- The product turns pallets on a lifting plate; this piece holds the hydraulic damper that ends the turn. Each product needs two, so 400 a year.
- Datum: the plate's top face, at the piece's centre.
- The damper is an M14 x 1.5 threaded barrel. Its axis is horizontal, 15 mm up. It must be adjustable along its axis and lockable with a nut 19 mm across flats.
- In the plate: a 5 mm dowel at the centre, standing 4 mm proud, and two M5 threads 24 mm apart, square to the damper's axis.
- A table turns overhead, its underside 30 mm up.
- Load: 1.7 kN along the damper at each stop, on average.

The damper pushes 15 mm above the plate, so the block must resist tipping as well as sliding. The moment is 1.7 kN x 15 mm = 26 N m. The block is 13 mm thick, so its screws stand 6.5 mm from the tipping edge and each takes about 2 kN.

The M14 x 1.5 thread runs through all 13 mm, so the damper can be screwed either way and locked by its nut. The block is 25 mm high: 3 mm of metal over the thread, and 5 mm free under the table. At 36 mm long it leaves room for both screws, with just over 2 mm between their holes and the thread. Their heads sink 5 mm, and at the floor of these recesses the wall to the thread is thinnest, 1.8 mm.

The dowel's hole is 4.5 mm deep, a slip fit, and stops 3.5 mm below the damper. The dowel takes the sideways force, which passes straight over it and so doesn't turn the block.

It is milled from aluminium 6061 and anodised.

The part in OpenSCAD (millimetres):

```openscad
// Damper block.

$fn = 96;

CLEAR_5 = 5.5;
DOWEL_D = 5;
DOWEL_SLIP_D = DOWEL_D + 0.03;
BLOCK_L = 36;
BLOCK_W = 13;
BLOCK_H = 25;
BLOCK_CORNER = 2;
BLOCK_SCREWS = 24;
BLOCK_COUNTERBORE = [9.5, 5];  // diameter, depth
BLOCK_DOWEL_DEEP = 4.5;
DAMPER_D = 14;
DAMPER_Z = 15;

eps = 0.01;

module counterbore_hole() {
    translate([0, 0, -eps])
        cylinder(d = CLEAR_5, h = BLOCK_H + 2 * eps);
    translate([0, 0, BLOCK_H - BLOCK_COUNTERBORE[1]])
        cylinder(d = BLOCK_COUNTERBORE[0], h = BLOCK_COUNTERBORE[1] + eps);
}

module block() {
    difference() {
        linear_extrude(BLOCK_H)
            offset(r = BLOCK_CORNER)
                square([BLOCK_L - 2 * BLOCK_CORNER, BLOCK_W - 2 * BLOCK_CORNER], center = true);

        translate([0, 0, DAMPER_Z])
            rotate([90, 0, 0])
                cylinder(d = DAMPER_D, h = BLOCK_W + 2 * eps, center = true);

        for (x = [-1, 1] * BLOCK_SCREWS / 2)
            translate([x, 0, 0])
                counterbore_hole();

        translate([0, 0, -eps])
            cylinder(d = DOWEL_SLIP_D, h = BLOCK_DOWEL_DEEP + eps);
    }
}

block();
```
